- Beam that carries a cart's drive wheel behind a pivot and a castor ahead of it. Datum: wheel axis.
- Reducer on one face: 50 spigot, 14 long; six M8 threads on an 88 circle, one straight ahead.
- Motor on the other: 50 spigot, 3 long; four M5 clearance holes on a 70 circle, at 45°.
- Pivot: tube with a 30 seat, 160 ahead, 12.5 below. Swing 2.7° each way.
- Castor arm: flat bar, underside 4.5 above the axis, M8 clearance holes 28 and 45 ahead of the pivot.
- Spring: presses down 98 behind the axis, round an upright M10 bolt. A stop nut, 16 across flats, has its top 29.1 below the axis.
- A fixed tie lies 27.5 below the axis, 32 to 55 behind the pivot.
- Upward loads: 1.1 kN at the wheel; 1.5 kN at the castor, up to 130 ahead of the pivot.
- 200 a year.

Everything mounts on one flat beam, so I cut it from 20 mm S235 plate by laser and machine the fits, the ledge and the screw holes. Motor and reducer share one 50 mm through bore, which keeps them in line; their spigots use 17 of its 20 mm. The 30 mm pivot seat is bored in the same holding. The castor arm sits on a milled ledge with two M8 threads, 16 mm deep. That is the weakest place: 1,500 N × 102 mm on a 26 mm high section, 12 mm wide beside the thread, gives about 113 MPa. Behind the pivot the underside is raised to pass 5 mm over the tie. The tail narrows to a 17 mm high nose whose underside meets the stop nut after 12.6 mm. Its upright hole is 13 mm, so the M10 bolt stays free as the beam tilts: there is 1.5 mm round the bolt, of which the tilt takes 0.9 mm. The hole is no wider because the stop nut is 16 mm across flats: it bears on a rim of up to 1.5 mm here, but round a 15 mm hole it would have 0.5 mm at most, and bruise it.

The part in CadQuery (millimetres):

```python
"""Rocker. The origin is on the wheel axis, midway through the plate; -x is ahead, +y is up, and z runs along the axis."""

import math
import cadquery as cq

PITCH = {3: 0.5, 4: 0.7, 5: 0.8, 6: 1, 8: 1.25, 10: 1.5}
TAP_DRILL = {3: 2.5, 4: 3.3, 5: 4.2, 6: 5, 8: 6.8, 10: 8.5}
CLEAR = {3: 3.4, 4: 4.5, 5: 5.5, 6: 6.6, 8: 9, 10: 11}
LEAD = 0.5  # lead-in chamfer
EDGE_BREAK = 0.3  # on cut edges that a hand meets


def ring(circle, count, first=0, cx=0, cy=0):
    """Spots evenly round a bolt circle."""
    turns = [math.radians(first + 360 * k / count) for k in range(count)]
    return [(cx + circle / 2 * math.cos(a), cy + circle / 2 * math.sin(a)) for a in turns]


SKIRT_Z = 30
BASE_T = 10
BASE_Z = SKIRT_Z + BASE_T
RIB_T, FRAME_Z = 8, 90
CASTOR_H = FRAME_Z - RIB_T
TYRE_D = 155
AXLE_Z = TYRE_D / 2
REDUCER_SCREWS = ring(88, 6)
SERVO_PILOT = 50
SERVO_SCREWS = ring(70, 4, 45)
ROCKER_T = 20
ROCKER_TOP = 54
ROCKER_BOTTOM = 48
ROCKER_BOSS = 22
PIVOT_X = -160
PIVOT_Z = 65
TUBE_SEAT = 30
LEDGE_X0, LEDGE_X1, LEDGE_H, LEDGE_SCREWS, LEDGE_TAP = -216, PIVOT_X - 16, 26, (-205, -188), 16
SPRING_X, NOSE_X, NOSE_Z0, NOSE_Z1, NOSE_HOLE = 98, 113, 61, 78, 13  # the hole clears the tilting bolt, and leaves the stop nut a rim to bear on
CLEVIS_TIE = 10


def drill_depth(m, thread):
    return thread + 3 * PITCH[m]


def blind_tap(x, y, m, thread):
    """Cutter for a tapped hole that runs down from (x, y)."""
    r, drill, depth = m / 2, TAP_DRILL[m] / 2, drill_depth(m, thread)
    tip = drill / math.tan(math.radians(59))
    return (
        cq.Workplane("XY", origin=(x, y, 0))
        .polyline([(0, 0), (r, 0), (r, -thread), (drill, -thread), (drill, -depth), (0, -depth - tip)])
        .close()
        .revolve(360, (0, 0, 0), (0, 1, 0))
    )


CENTRE = [(0, 0)]
ROCKER_PIVOT = (PIVOT_X, PIVOT_Z - AXLE_Z)


def rocker_plate():
    """From the nose under the spring, over the wheel, to the ledge for the castor's arm."""
    y0, y1, ledge, (px, py) = NOSE_Z0 - AXLE_Z, NOSE_Z1 - AXLE_Z, CASTOR_H - AXLE_Z, ROCKER_PIVOT
    crown, belly = py + ROCKER_BOSS + 5, py - ROCKER_BOSS
    waist = BASE_Z + CLEVIS_TIE + 5 - AXLE_Z  # over the clevis's tie
    outline = [
        (NOSE_X, y0), (NOSE_X, y1), (76, y1), (36, ROCKER_TOP), (-36, ROCKER_TOP), (px, crown),
        (LEDGE_X1, ledge), (LEDGE_X0, ledge), (LEDGE_X0, ledge - LEDGE_H),
        (px - 27, ledge - LEDGE_H), (px - 11, belly), (px + 11, belly), (px + 26, waist), (-96, waist),
        (-40, -ROCKER_BOTTOM), (40, -ROCKER_BOTTOM), (76, y0),
    ]
    return (
        cq.Workplane("XY")
        .polyline(outline)
        .close()
        .extrude(ROCKER_T / 2, both=True)
        .edges("|Z")
        .filter(lambda e: LEDGE_X0 + 1 < e.Center().x < NOSE_X - 1 and abs(e.Center().y - ledge) > 1)
        .fillet(12)
    )


face = cq.Workplane("XY", origin=(0, 0, ROCKER_T / 2))
nose = cq.Workplane("ZX", origin=(SPRING_X, NOSE_Z1 - AXLE_Z, 0))

result = (
    rocker_plate()
    .faces("|Z")
    .edges()
    .chamfer(EDGE_BREAK)
    .copyWorkplane(face)
    .pushPoints(CENTRE)
    .hole(SERVO_PILOT)
    .pushPoints([ROCKER_PIVOT])
    .hole(TUBE_SEAT)
    .edges("%CIRCLE")
    .filter(lambda e: e.IsClosed())
    .chamfer(LEAD)
    .pushPoints(REDUCER_SCREWS)
    .hole(CLEAR[8])
    .pushPoints(SERVO_SCREWS)
    .hole(5)
    .copyWorkplane(nose)
    .pushPoints(CENTRE)
    .hole(NOSE_HOLE, NOSE_Z1 - NOSE_Z0)
)
for x in LEDGE_SCREWS:
    result = result.cut(blind_tap(x, CASTOR_H - AXLE_Z, 8, LEDGE_TAP))
```
